Under a robot's kingpin, this piece carries the wheel's suspension and turns with it. The datum is the steering axis in the kingpin's lower face; x points outboard, z up.

1. The kingpin has a 46 mm flange, a 12 mm pilot 6 long, four M5 screws at x ±11, y ±11, and a 5 mm dowel at x −15.
2. A suspension post, 40 mm wide and 12 thick, stands upright with its middle at x −48 and its top at z 0.
3. The damper's upper eye is 16 mm across and 14 wide, on an 8 mm shoulder screw along y at x −24, z −26. Below z −43 the damper widens.
4. Rolling against a step, the wheel is pushed along y with 409 N at z −174, while its motor may brake with 22 N m. The damper pushes up with 420 N.
5. Wet grit; 400 a year.

Three joints at right angles, all needing true positions, call for one milled block. It is 6061-T6, anodised.

The top is 12 mm thick, so the M5 threads are at least 12 mm deep. It tapers from 40 to 24 mm wide toward the outboard end.

The back is 34 mm high and fits 1.5 mm into the post. Three M6 screws clamp it, but the step would twist it on the post with 409 × 0.147 + 22 = 82 N m. Two 6 mm dowels, 27 mm apart, take that: 3.0 kN each, or 72 MPa on their 7 mm seats.

A 14.4 mm slot takes the damper's eye between two lugs. Counterbores from both sides cut the grip to 20 mm, so that the screw's head and nut lie inside the 40 mm width.

The model, in CadQuery:

```python
"""Steering bracket. Origin on the steering axis, in the top face."""

import cadquery as cq

PITCH = {5: 0.8, 6: 1}
LEAD = 0.4                                    # lead-in of bores and shaft ends
DOWEL_GRIP = 0.02                             # dowels stand in holes reamed so much under size
KING_PILOT = 12
KING_SCREW = 11
KING_DOWEL = 5
KING_DOWEL_X = -15
KING_DOWEL_SEAT = 8
MEMBER_T, MEMBER_W, REBATE, BOLT_Y = 12, 40, 1.5, 13.5
LINK_SPAN = 49
OUTER_X = 1
INNER_X = OUTER_X - LINK_SPAN
BRACKET_TOP, BRACKET_T, BRACKET_TIP, TIP_W, TAPER_X = 274, 12, 33, 24, -8
BRACKET_BACK, BRACKET_H = INNER_X + MEMBER_T / 2 - REBATE, 34
BRACKET_BOLTS = [(-BOLT_Y, 6), (BOLT_Y, 6), (0, 24)]       # across, down from the top
BRACKET_DOWELS = [(-BOLT_Y, 27), (BOLT_Y, 27)]
DOWEL_D = 6
DOWEL_SEAT = 7
SHOCK_X = -24
SHOCK_TOP = 248
EYE_BOLT = 8
EYE_GAP = 14.4
EYE_ROOM = 11.5
EYE_R = 4.2
LUG_BORE = 16
LUG_GRIP = 20
SIDES = (-1, 1)


def tapped(places, d, depth):
    """Blind threads: the tap's depth at the major diameter, and the core hole three pitches on."""
    return places.cboreHole(d - PITCH[d], d, depth, depth + 3 * PITCH[d])


BRACKET_SIDE = [(BRACKET_BACK, 0), (BRACKET_BACK, -BRACKET_H), (-14, -38.5), (-3, -BRACKET_T), (BRACKET_TIP, -BRACKET_T), (BRACKET_TIP, 0)]
BRACKET_PLAN = [(BRACKET_BACK, -MEMBER_W / 2), (TAPER_X, -MEMBER_W / 2), (BRACKET_TIP, -TIP_W / 2), (BRACKET_TIP, TIP_W / 2), (TAPER_X, MEMBER_W / 2), (BRACKET_BACK, MEMBER_W / 2)]

plan = (
    cq.Workplane("XY")
    .polyline(BRACKET_PLAN).close()
    .extrude(-2 * BRACKET_H)
    .edges("|Z and >X").fillet(8)
)

# The slot that takes a damper's eye, from its closed end to its mouth
eye_slot = (
    cq.Workplane("XY", origin=(SHOCK_X - EYE_ROOM, 0, -BRACKET_T - BRACKET_H))
    .box(BRACKET_TIP - SHOCK_X + EYE_ROOM, EYE_GAP, BRACKET_H, centered=(False, True, False))
    .edges("|Z and <X").fillet(EYE_R)
)

bracket = (
    cq.Workplane("XZ")
    .polyline(BRACKET_SIDE).close()
    .extrude(MEMBER_W / 2, both=True)
    .edges("|Y").edges(cq.selectors.NearestToPointSelector((-14, 0, -38.5))).fillet(13)
    .edges("|Y").edges(cq.selectors.NearestToPointSelector((-3, 0, -BRACKET_T))).fillet(8.5)
    .intersect(plan)
    .cut(eye_slot)
)

for s in SIDES:
    eye = cq.Plane(origin=(SHOCK_X, s * MEMBER_W / 2, SHOCK_TOP - BRACKET_TOP), xDir=(1, 0, 0), normal=(0, s, 0))
    bracket = (
        bracket.copyWorkplane(cq.Workplane(eye))
        .pushPoints([(0, 0)])
        .cboreHole(EYE_BOLT, LUG_BORE, (MEMBER_W - LUG_GRIP) / 2, MEMBER_W / 2)
    )

top = cq.Workplane("XY")
bracket = (
    bracket.copyWorkplane(top)
    .pushPoints([(0, 0)])
    .cskHole(KING_PILOT, KING_PILOT + 2 * LEAD, 90, BRACKET_T + 6)
)
bracket = tapped(bracket.copyWorkplane(top).rarray(2 * KING_SCREW, 2 * KING_SCREW, 2, 2), 5, BRACKET_T + 2)
dowel = KING_DOWEL - DOWEL_GRIP
bracket = (
    bracket.copyWorkplane(top)
    .pushPoints([(KING_DOWEL_X, 0)])
    .cskHole(dowel, dowel + 2 * LEAD, 90, KING_DOWEL_SEAT)
)

# The back face, with x across and y down from the top
back = cq.Workplane(cq.Plane(origin=(BRACKET_BACK, 0, 0), xDir=(0, 1, 0), normal=(-1, 0, 0)))
bracket = bracket.copyWorkplane(back).pushPoints(BRACKET_DOWELS).hole(DOWEL_D - DOWEL_GRIP, DOWEL_SEAT)
for y, down in BRACKET_BOLTS:
    bracket = tapped(bracket.copyWorkplane(back).pushPoints([(y, down)]), 6, 12 if y else 9)

result = bracket
```
